A fibre tray holds twelve splice sleeves in its floor. This part carries twelve more above them and swings up to bare the lower row.

Datum: the hinge axis, with the part shut; sizes in mm.
- The tray has two spring hooks for a 3 mm round bar, between end stops 42.4 apart. The hooks leave a gap of 32.8 for whatever joins the bar to the rest.
- Lower ribs: tops 1.5 below the axis, from 10 to 65 ahead of it. The part rests on them.
- Lid: 4.8 above the axis.
- Free width between the fibre guides: 106.
- A rail 15 to 16.5 behind the axis, with its top 7.5 above it, is there to lean on when open.
- Sleeves: 2.4 to 3 thick, 40 to 60 long, lying parallel to the axis, pressed in and pulled out by hand.
- -10 to +60 °C; 3,000 a year.

The room is 6.3 mm high, from the lower ribs to the lid. A 1.5 mm plate and ribs 4.5 mm high fill it but for 0.3 mm.

It is moulded in ABS, which gives the sleeves springy fingers. The plate's upper face lies on the hinge axis, so the mould parts at the middle of the bar and needs no slides. The bar is 42 mm long, with 0.2 mm play at each stop, and a 32 mm neck passes between the hooks.

The plate is 50 by 63 mm. Thirteen ribs at a pitch of 4.5 mm form twelve slots of 3.1 mm; sleeves of 60 mm overhang the 44 mm ribs at both ends. Two fingers per slot leave a throat of 1.9 mm, so that even a 2.4 mm sleeve is held when the holder stands open. Windows in the plate give the fingers room and let the mould form their lips.

CAD program (FreeCAD, mm):

```python
"""Splice holder. The upper row of twelve splices, about its hinge bar."""

from math import asin, degrees, radians, tan
import FreeCAD as App
import Part
from FreeCAD import Vector

CORNER = 3
FLOOR = 1.5
RIB = 1.4
DRAFT = 0.8
ROOT_R = 0.4
SHUT_OFF = 3
BITE = 0.4
SLEEVES, SLEEVE_PITCH, COMB_Y, COMB_L, COMB_H = 12, 4.5, -2, 44, 4.5
BAY, BAY_X = (15.5, 57.5), 10.25  # two windows, in which the fingers spring
FINGER_X, FINGER_L, FINGER_T, FINGER_H, FINGER_BACK = 2, 14.5, 1.05, 4.2, 0.1
JAW_L, JAW_T, JAW_TOP, JAW_Z, THROAT = 3, 1.5, 0.6, 2.6, 1.9  # the lip on a finger's tip, and the gap that it leaves
HINGE_Y = 35.5
HINGE_D = 3
HINGE_L = 42
HOLDER_W = 63
HOLDER_NECK = 32


def drafted_block(length, width, height, draft):
    """A block that stands centred on the origin and narrows upwards."""
    x, y = length / 2, width / 2
    inset = height * tan(radians(draft))
    wedge = Part.makeWedge(-x, 0, -y, inset - y, inset - x, x, height, y, y - inset, x - inset)
    return wedge.rotated(Vector(0, 0, 0), Vector(1, 0, 0), 90)


def yz_prism(points, x, length):
    """A profile of (y, z) points, extruded along X from x."""
    corners = [Vector(x, y, z) for y, z in points]
    return Part.Face(Part.makePolygon(corners + corners[:1])).extrude(Vector(length, 0, 0))


def comb_ribs():
    """Three rows of ribs part the splice sleeves and back them."""
    middle = 2 * BAY_X - BAY[0] + 2 * BITE
    side = COMB_L / 2 - BAY_X - BAY[0] / 2 + BITE
    side_x = (COMB_L - side) / 2
    ribs = []
    for i in range(SLEEVES + 1):
        y = (i - SLEEVES / 2) * SLEEVE_PITCH
        for x, length in ((-side_x, side), (0, middle), (side_x, side)):
            ribs.append(drafted_block(length, RIB, COMB_H, DRAFT).translated(Vector(x, y, 0)))
    return Part.makeCompound(ribs)


def comb_windows():
    window = drafted_block(BAY[0], BAY[1], FLOOR + JAW_Z, SHUT_OFF)
    return Part.makeCompound([window.translated(Vector(x, 0, -FLOOR)) for x in (-BAY_X, BAY_X)])


def comb_fingers():
    """Two spring fingers slant into each slot from its middle rib. Their lips press the sleeve down, and against the next ribs."""
    lean = (FLOOR + JAW_Z) * tan(radians(DRAFT))
    slant = degrees(asin((SLEEVE_PITCH - THROAT - JAW_T - FINGER_BACK) / FINGER_L))
    jaw = yz_prism(
        [(FINGER_T - lean, 0), (JAW_T, JAW_Z), (JAW_TOP, FINGER_H), (lean, FINGER_H), (0, JAW_Z)],
        FINGER_L - JAW_L,
        JAW_L,
    )
    finger = yz_prism(
        [(lean, -FLOOR), (FINGER_T - lean, -FLOOR), (FINGER_T, JAW_Z), (0, JAW_Z)],
        0,
        FINGER_L,
    )
    finger = finger.fuse(jaw).removeSplitter().Solids[0]
    left = finger.mirror(Vector(0, 0, 0), Vector(1, 0, 0))
    left = left.rotated(Vector(0, 0, 0), Vector(0, 0, 1), -slant)
    right = finger.rotated(Vector(0, 0, 0), Vector(0, 0, 1), slant)
    fingers = []
    for i in range(SLEEVES):
        y = FINGER_BACK - (SLEEVE_PITCH + RIB) / 2 + (i - (SLEEVES - 1) / 2) * SLEEVE_PITCH
        fingers.append(left.translated(Vector(-FINGER_X, y, 0)))
        fingers.append(right.translated(Vector(FINGER_X, y, 0)))
    return Part.makeCompound(fingers)


def roots(part, z):
    """The edges round the ribs that stand free on the plate at this height."""
    floors = [
        face
        for face in part.Faces
        if abs(face.BoundBox.ZMin - z) < 0.01 and abs(face.BoundBox.ZMax - z) < 0.01
    ]
    return [
        edge
        for floor in floors
        for island in floor.Wires
        if not island.isSame(floor.OuterWire)
        for edge in island.Edges
    ]


comb = Vector(0, COMB_Y - HINGE_Y, 0)

# the plate that carries the comb
plate_l = COMB_L + 2 * CORNER
plate = Part.makeBox(
    plate_l, HOLDER_W, FLOOR, Vector(-plate_l / 2, COMB_Y - HINGE_Y - HOLDER_W / 2, -FLOOR)
)
plate = plate.makeFillet(CORNER / 2, [edge for edge in plate.Edges if edge.BoundBox.ZLength > FLOOR / 2])
neck = Part.makeBox(HOLDER_NECK, HINGE_Y, FLOOR, Vector(-HOLDER_NECK / 2, -HINGE_Y, -FLOOR))
hinge = Part.makeCylinder(HINGE_D / 2, HINGE_L, Vector(0, 0, -HINGE_L / 2))
hinge = hinge.rotated(Vector(0, 0, 0), Vector(0, 1, 0), 90)

holder = plate.fuse(neck).removeSplitter().fuse(hinge).removeSplitter()
holder = holder.fuse(comb_ribs().translated(comb)).removeSplitter()
holder = holder.makeFillet(ROOT_R, roots(holder, 0))
holder = holder.cut(comb_windows().translated(comb)).removeSplitter()
holder = holder.fuse(comb_fingers().translated(comb)).removeSplitter()

result = holder
Part.show(result)
```
